Sizes are from the back face and centreline of an upright linear module.

- Job: keep splashes off the module's ball screw while its slide runs 610 mm up and down underneath.
- It is held at the ends by two blocks, 24 and 20 mm thick and 810 mm apart. Their tops are 72 mm from the back. Each has two M4 threads, 25 mm either side of the centreline; the two pairs are 832 mm apart.
- The blocks are 74 mm wide at the top and 87 mm wide 12 mm lower.
- The slide's middle lies at 58 mm, with screw heads up to 63. Its two wings, 102 mm apart inside, rise past the cover to a plate at 78 mm, which runs over the lower pair of threads at the bottom of the stroke.
- A hand leaning on it with 30 N must not press it onto the slide.
- Damp air over a water tank.
- 20 a year.

Only the ends can hold the cover, so it has to be stiff over 832 mm. A flat 3 mm strip, 96 mm wide, would bend 24 mm under 30 N. Turning the edges down by 12 mm raises the second moment from 216 to about 4300 mm⁴, and the same push then gives 1.2 mm.

That section is constant, so it is extruded in 6063, sawn to 854 mm to cover both end blocks, drilled in a jig and anodised against the damp.

The gaps set the rest. At 96 mm wide, it runs 3 mm inside each wing. The skirts end at 60 mm, 2 mm above the slide. The outer face at 75 mm stays 3 mm behind the moving plate. Four 4.5 mm holes take the M4 screws. These must have button heads: at 2.2 mm high they pass 0.8 mm behind the plate, where a cap screw's 4 mm head would stand 1 mm in its way.

The part in build123d (millimetres):

```python
"""Z cover, drawn lying down: x runs down the module from the inner face of the upper, 24 mm block, y across from the centreline, z out from the back face."""

import math
from types import SimpleNamespace as Sizes
from build123d import *

Z = Vector(0, 0, 1)
CLEAR = {3: 3.4, 4: 4.5, 5: 5.5, 6: 6.6, 8: 9}
COUNTERBORE = {4: 8, 5: 9.5, 6: 11}
RAIL_20 = Sizes(w=20, h=17.5, waist=14.6, m=5, hole=6, head=9.5, sink=8.5, top=30, gap=4.6, block_w=44, block_l=77.5, steel_l=50.5, holes=(36, 32), deep=6)
RAIL_15 = Sizes(w=15, h=15, waist=11, m=4, hole=4.5, head=7.5, sink=5.3, top=28, gap=4.3, block_w=34, block_l=61.4, steel_l=39.4, holes=(26, 26), deep=5)
RAIL_PITCH = 60
RAIL_END = 30
WIDE = Sizes(
    half=77, wall=4, wall_top=62, floor=8, inner=39, seat=39, void=(43, 58, 10, 29), slot_z=20, rail=RAIL_20, rail_y=50, rail_screw=20, axis=40,
    ports=[(y, z) for y in (-65, 65) for z in (9, 31)], cover_half=69, cover_t=3, skirt=85, height=104, shoulder=60, crown=57,
    saddle_l=240, saddle_t=14, block_x=80, block_screw=12, block_sink=7, wing=15, wing_m=6, wing_x=105,
    screw_d=25, nut_d=47, nut_x=-18, nut_l=45, flange_d=74, flange_t=12, flat=56, nut_pcd=60, nut_angle=30, nut_m=6, nut_screws=(25, 25), nut_top=(5, 19, 29),
    bearing=(20, 42, 12), idle_bearing=(20, 42, 12), lock=(32, 10), drive_end=(17, 22), coupling=(40, 44), drive_t=32, idle_t=24,
    housing_l=71, housing_bore=44, housing_pcd=59, housing_angle=60, housing_screw=40, window=(44, 35), window_side=1,
    land=36, bed=1.5, pin=(65, 20), end_play=2.5, buffer_d=25, buffer_m=6, overrun=35,
)
NARROW = Sizes(
    half=54, wall=3, wall_top=43, floor=6, inner=25, seat=20, void=None, slot_z=10, rail=RAIL_15, rail_y=32.5, rail_screw=20, axis=27,
    ports=[(-40, 10), (40, 10)], cover_half=48, cover_t=3, skirt=60, height=75, shoulder=41, crown=37,
    saddle_l=180, saddle_t=10, block_x=59, block_screw=10, block_sink=4.5, wing=13, wing_m=5, wing_x=70,
    screw_d=16, nut_d=28, nut_x=-10, nut_l=35, flange_d=48, flange_t=10, flat=40, nut_pcd=38, nut_angle=45, nut_m=5, nut_screws=(20, 20), nut_top=(10, 20, 19),
    bearing=(12, 28, 8), idle_bearing=(10, 26, 8), lock=(20, 8), drive_end=(10, 15), coupling=(30, 32), drive_t=24, idle_t=20,
    housing_l=45, housing_bore=34, housing_pcd=49, housing_angle=52, housing_screw=30, window=(34, 27), window_side=-1,
    land=22, bed=0, pin=(30, 10), end_play=1, buffer_d=15, buffer_m=4, overrun=5,
)
for s in (WIDE, NARROW):
    s.deck = s.seat + s.rail.top  # the saddle's underside
    s.roof = s.height - s.cover_t
    s.table = s.height + 3  # the top of the saddle's wings
    s.saddle_half = s.half + 10
    s.wing_holes = [(x, y * (s.saddle_half - s.wing / 2)) for x in (-s.wing_x, s.wing_x) for y in (-1, 1)]
    s.dowels = [(x, s.saddle_half - s.wing / 2) for x in (20 - s.wing_x, s.wing_x - 20)]
    s.blocks = [(x, y) for y in (-s.rail_y, s.rail_y) for x in (-s.block_x, s.block_x)]
    s.block_holes = [(x + i * s.rail.holes[0] / 2, y + j * s.rail.holes[1] / 2) for x, y in s.blocks for i in (-1, 1) for j in (-1, 1)]
    s.nut_holes = [(i * s.nut_pcd / 2 * math.cos(math.radians(s.nut_angle)), s.axis + j * s.nut_pcd / 2 * math.sin(math.radians(s.nut_angle))) for i in (-1, 1) for j in (-1, 1)]
    s.nut_top_holes = [(x, y * s.nut_top[2]) for x in s.nut_top[:2] for y in (-1, 1)]
    s.housing_holes = [(i * s.housing_pcd / 2 * math.cos(math.radians(s.housing_angle)), s.axis + j * s.housing_pcd / 2 * math.sin(math.radians(s.housing_angle))) for i in (-1, 1) for j in (-1, 1)]
    s.pins = [(side * s.pin[0], s.pin[1]) for side in (-1, 1)]  # dowels that put the screw's bearings in line with the rails
    s.rail_edge = s.rail_y + s.rail.w / 2
    s.window_screws = [side * (s.window[1] / 2 + 4.5) for side in (-1, 1)]
    s.buffer_z = s.deck + s.saddle_t / 2
LEAD_IN = 0.5
BUFFER_L = 10
LONG_BUFFER_L = 50
COVER_SCREW_Y = 25
FLAG = (40, 2)
X_MODULE = Sizes(s=WIDE, length=2100, saddle=285, lead=50, far_buffer=LONG_BUFFER_L)
Y_MODULE = Sizes(s=WIDE, length=1560, saddle=730, lead=25, far_buffer=LONG_BUFFER_L)
Z_MODULE = Sizes(s=NARROW, length=810, saddle=120, lead=16, far_buffer=BUFFER_L)
for m in (X_MODULE, Y_MODULE, Z_MODULE):
    m.range = [BUFFER_L + m.s.saddle_l / 2 - m.saddle, m.length - m.far_buffer - m.s.saddle_l / 2 - m.saddle]
    m.limits = [m.saddle - m.s.block_x / 2 + end + way * (FLAG[0] / 2 - m.s.overrun) for end, way in zip(m.range, (-1, 1))]
    m.spans = (m.length - 2 * RAIL_END) // (2 * RAIL_PITCH)
    m.rail_holes = [m.length / 2 + RAIL_PITCH * k for k in range(-m.spans, m.spans + 1, 2)]  # the load is light: a screw in every second hole
hole_table = []  # every drilled hole of the piece last built, for its programs


def rounds(points, way, d, length, mode=Mode.ADD):
    """Cylinders that start at the points and run along way."""
    with Locations(*[Plane(tuple(p), z_dir=way).location for p in points]):
        Cylinder(d / 2, length, align=(Align.CENTER, Align.CENTER, Align.MIN), mode=mode)


def drilled(points, way, d, depth, **more):
    rounds(points, way, d, depth, Mode.SUBTRACT)
    if more.get("bored") or more.get("reamed"):
        with Locations(*[Plane(tuple(p), z_dir=way).location for p in points]):
            Cone(d / 2 + LEAD_IN, d / 2, LEAD_IN, align=(Align.CENTER, Align.CENTER, Align.MIN), mode=Mode.SUBTRACT)
    if more.get("reamed") and not (more.get("through") or more.get("to_floor")):
        rounds(points, way, d - 0.2, depth + 1, Mode.SUBTRACT)
    hole_table.extend(dict(at=tuple(Vector(p)), way=tuple(way), d=d, depth=depth, **more) for p in points)


def cleared(points, way, m, depth, sink=0):
    """Clearance holes for screws; a sink counterbores them for cap heads. The cover has none, and takes button heads."""
    drilled(points, way, CLEAR[m], depth, through=True)
    if sink:
        drilled(points, way, COUNTERBORE[m], sink, flat=True)


def prism(plane, points, amount, both=False, mode=Mode.ADD):
    with BuildSketch(plane) as outline:
        Polygon(*points, align=None)
    extrude(outline.sketch, amount=amount, dir=plane.z_dir, both=both, mode=mode)


def mirrored(half):
    """A whole outline from its half on the positive side."""
    return [*half, *[(-u, v) for u, v in reversed(half)]]


def cover_screws(m):
    return [(x, y, m.s.height) for x in (-m.s.drive_t / 2, m.length + m.s.idle_t / 2) for y in (-COVER_SCREW_Y, COVER_SCREW_Y)]


def module_cover(m):
    s = m.s
    half = [(s.cover_half - s.cover_t, s.roof), (s.cover_half - s.cover_t, s.skirt), (s.cover_half, s.skirt), (s.cover_half, s.height - 2), (s.cover_half - 2, s.height)]
    prism(Plane.YZ.offset(-s.drive_t), mirrored(half), s.drive_t + m.length + s.idle_t)
    cleared(cover_screws(m), -Z, 4, s.cover_t)


with BuildPart() as cover:
    module_cover(Z_MODULE)

result = cover.part
```
